Half of a hollow desk base; it carries one robot arm. Datum: the seam with the other half, at desk level, under the arms' vertical axes. Sizes in mm.

- Arm: axis 142 from the seam, foot 66 up. M4 bolts 18 ahead, ±27.8, and 51.8 behind, ±31.75.
- Foot ribs on each side, 2.4 deep, 2 wide at the tip, rear flank 45°: 9.5 ahead (18–37 aside); 6 (14–47), 21 (14–50) and 40 (14–43) behind.
- Camera housing: M3 screws 69.5 from the seam, 16 ahead and 27 behind, 45 N each. Its key, 58–64 from the seam, starts 65 behind and hangs 4 deep.
- Joining piece: 30 long in here, 24.8 ahead to 64.8 behind, 5 to 57.5 up. Screws from below, 18 from the seam, 8 ahead and 48 behind.
- A desk clamp and a cable tie hold at the rear.
- The arm tips its foot with 2.7 N m.
- 100 a year, indoors.

The half has to be stiff under the arm and hollow for the joining piece. At 100 a year I print it in PLA, as a shell with 3 mm walls and a 5 mm floor.

The deck is 8 mm thick, so that M4 inserts fit in holes 7 mm deep. The rib grooves have 0.2 mm of play.

It prints standing on its open seam face. The outer end has 45° facets, which close the shell without support. A 2 mm web, 20 mm behind the datum, halves the last bridge and ties floor to deck. It starts 30 mm from the seam, so it also stops the joining piece. Its V-shaped end grows from floor and deck at about 45° and needs no support either.

The clamp enters a window 51 by 30 mm in the rear wall and presses on the floor. Two slots above it take a cable tie round the supply and USB leads.

The part in CadQuery (millimetres):

```python
"""Right base half."""

import math
import cadquery as cq

PUSH = 0.2                      # a side, between printed pieces
LEAD_IN = 0.6
M3_CLEAR = 3.2
M3_HEAD = 6
M3_INSERT = 4
M4_INSERT = 5
FOOT_BOLTS = [(x, s * y) for x, y in ((18, 27.8), (-51.8, 31.75)) for s in (1, -1)]
RIB_H, RIB_W = 2.4, 2
RIBS = [(9.5, 18, 37), (-6, 14, 47), (-21, 14, 50), (-40, 14, 43)]      # x, from y, to y
ARM_PITCH, BASE_H, BASE_FRONT, BASE_REAR = 284, 66, -28, 68
BASE = [(0, BASE_FRONT), (166, BASE_FRONT), (195, 1), (195, 40), (167, BASE_REAR), (0, BASE_REAR)]
BASE_WALL, BASE_FLOOR, BASE_DECK = 3, 5, 8
BASE_WEB = (20, 2)              # y, thickness; its ends stop the splice
TIE_SLOTS, TIE_SLOT = [(ARM_PITCH / 2 + s * 5, 47) for s in (1, -1)], (2, 5)      # for a cable tie round the supply and USB leads
CLAMP_WINDOW = [(104, BASE_FLOOR), (140, BASE_FLOOR), (155, 20), (140, 35), (104, 35)]      # for a desk clamp
SPLICE_L = 60
SPLICE_SCREWS, SPLICE_SEAT = [(18, -8), (18, 48)], 2.6
HOUSING_SCREWS = [(69.5, -16), (69.5, 27)]      # for the camera housing; a base without one has these holes too
HOUSING_W = 64
HOUSING_WALL = 6
HOUSING_KEY = (3, 4)            # long, deep; under each side wall, in a notch of the base's rear edge
UP = (0, 0, 1)


def block(x0, x1, y0, y1, z0, z1):
    return cq.Workplane("XY", origin=(x0, y0, z0)).box(x1 - x0, y1 - y0, z1 - z0, centered=False)


def rounds(spots, d, z0, z1):
    """Round holes or bosses."""
    return cq.Workplane("XY", origin=(0, 0, z0)).pushPoints(spots).circle(d / 2).extrude(z1 - z0)


def mouth(y0, y1, z0, z1):
    """The lead-in chamfer of a square pocket that opens at x = 0."""
    wide, narrow = 2 * (LEAD_IN + 0.1), -0.2
    return (
        cq.Workplane("YZ", origin=(-0.1, (y0 + y1) / 2, (z0 + z1) / 2))
        .rect(y1 - y0 + wide, z1 - z0 + wide)
        .workplane(offset=LEAD_IN + 0.2)
        .rect(y1 - y0 + narrow, z1 - z0 + narrow)
        .loft(ruled=True)
    )


def rib_section(x, play=0.0):
    return [(x + RIB_W / 2 + play, 0), (x + RIB_W / 2 + play, -RIB_H - play), (x - RIB_W / 2 - play, -RIB_H - play), (x - RIB_W / 2 - RIB_H - 2 * play, 0)]


def arm_place(side):
    """An arm's frame on its unit: side 1 is the robot's left."""
    return cq.Plane(origin=(side * ARM_PITCH / 2, 0, BASE_H), xDir=(0, -1, 0), normal=UP)


def base_half():
    arm = arm_place(1)
    top = BASE_H - BASE_DECK
    half = (
        cq.Workplane("XY").polyline(BASE).close().extrude(BASE_H)
        .edges("|Z and <X and <Y").chamfer(0.5)
    )
    w, e = BASE_WALL, BASE_WALL * math.tan(math.pi / 8)
    inside = [(x - dx, y + dy) for (x, y), (dx, dy) in zip(BASE, ((0, w), (e, w), (w, e), (w, -e), (e, -w), (0, -w)))]
    half = half.cut(cq.Workplane("XY", origin=(0, 0, BASE_FLOOR)).polyline(inside).close().extrude(top - BASE_FLOOR))
    half = half.cut(mouth(BASE_FRONT + w, BASE_REAR - w, BASE_FLOOR, top))

    x, (y, t) = SPLICE_L / 2, BASE_WEB
    end = BASE[2][0] - w
    web = [(x, BASE_FLOOR), (x + 25, (BASE_FLOOR + top) / 2), (x, top), (end, top), (end, BASE_FLOOR)]
    half = half.union(cq.Workplane("XZ", origin=(0, y + t / 2, 0)).polyline(web).close().extrude(t))

    half = half.cut(cq.Workplane("XZ", origin=(0, BASE_REAR, 0)).polyline(CLAMP_WINDOW).close().extrude(w))
    half = half.cut(cq.Workplane("XZ", origin=(0, BASE_REAR, 0)).pushPoints(TIE_SLOTS).rect(*TIE_SLOT).extrude(w))
    half = half.cut(block(HOUSING_W - HOUSING_WALL - PUSH, HOUSING_W + PUSH, BASE_REAR - HOUSING_KEY[0] - PUSH, BASE_REAR, BASE_H - HOUSING_KEY[1] - PUSH, BASE_H))

    side_on = cq.Plane(origin=arm.origin, xDir=arm.xDir, normal=-arm.yDir)
    for x, y_from, y_to in RIBS:
        for s in (1, -1):
            half = half.cut(
                cq.Workplane(side_on).workplane(offset=s * (y_from - PUSH))
                .polyline(rib_section(x, PUSH)).close()
                .extrude(s * (y_to - y_from + 2 * PUSH))
            )

    half = half.cut(cq.Workplane(arm).pushPoints(FOOT_BOLTS).circle(M4_INSERT / 2).extrude(-BASE_DECK + 1))
    half = half.cut(rounds(HOUSING_SCREWS, M3_INSERT, top + 2, BASE_H))
    half = half.cut(rounds(SPLICE_SCREWS, M3_CLEAR, 0, BASE_FLOOR))
    return half.cut(rounds(SPLICE_SCREWS, M3_HEAD, 0, SPLICE_SEAT))


result = base_half().mirror("YZ")
```
